Each of the two motor nacelles on our drone needs a front end. The nacelle is a round barrel with a radius of 45 mm at its front edge. Just ahead of that edge its frame has a glue land, about 5 mm wide, which will be made to follow your slope.

The pusher motor at the far end is cooled by air that enters here: give it at least 120 mm² of opening, part of it facing straight ahead. The aircraft cruises at about 18 m/s in sun and dry air, so the shape should be smooth and the material should stand daylight. The nacelles lie behind the balance point, where each gram asks for ballast in the nose. One design must serve both sides. Eight a year.

Nothing pushes on this piece but air, so it should be as thin as it can be made. A skin formed from 0.6 mm ASA sheet ends up at about 0.4 mm and weighs some 6 g. ASA stands sunlight unpainted. One simple tool makes all eight.

The outline runs from 45 mm radius at the base to 6 mm at the tip over 72 mm, bulging about 1 mm from a straight cone. It tapers all the way, so it lifts off the tool.

The tip is trimmed open, which gives about 97 mm² facing ahead. A slit along one flank, 1.2 mm wide and 32 mm long as measured on the axis, is 37 mm long on the slope and adds about 44 mm², some 140 in all. As the piece is otherwise round, it can be turned to put the slit where each side wants it. The base stops 0.3 mm short of the barrel, for glue.

The part in CadQuery (millimetres):

```python
"""Cone.

x runs forward along the nacelle's axis and is 0 level with the aircraft's nose; the barrel's front edge lies at x = -619.
"""

import math
import cadquery as cq

GLUE = 0.15  # bond line
NACELLE_ROWS = ((-619, 45), (-635, 48), (-675, 50.7), (-745, 52.5), (-815, 51), (-870, 47))  # x, radius
NACELLE_FRONT, CONE_R = NACELLE_ROWS[0]
CONE_WALL = 0.4
CONE_TIP, CONE_TIP_R, CONE_BELLY = -547, 6, (-590, 30.5)
SLIT_X = -567
SLIT_SIZE = (32, 1.2)


def cone_line(inset=0.0):
    """The cone's outline from its base to its tip, as x and radius."""
    less = inset * math.hypot(1, (CONE_R - CONE_TIP_R) / (CONE_TIP - NACELLE_FRONT))
    return [(x, r - less) for x, r in ((NACELLE_FRONT, CONE_R), CONE_BELLY, (CONE_TIP, CONE_TIP_R))]


outer, inner = cone_line(), cone_line(CONE_WALL)
cone = (
    cq.Workplane("XZ")
    .moveTo(*outer[0])
    .threePointArc(outer[1], outer[2])
    .lineTo(*inner[2])
    .threePointArc(inner[1], inner[0])
    .close()
    .revolve(360, (0, 0, 0), (1, 0, 0))
)

# room for glue at the barrel's front edge
glue_room = cq.Workplane("YZ", origin=(NACELLE_FRONT, 0, 0)).circle(2 * CONE_R).extrude(2 * GLUE)
cone = cone.cut(glue_room)

slit = cq.Workplane("XZ", origin=(SLIT_X, -CONE_TIP_R, 0)).slot2D(*SLIT_SIZE).extrude(CONE_R)
cone = cone.cut(slit)

result = cone
```
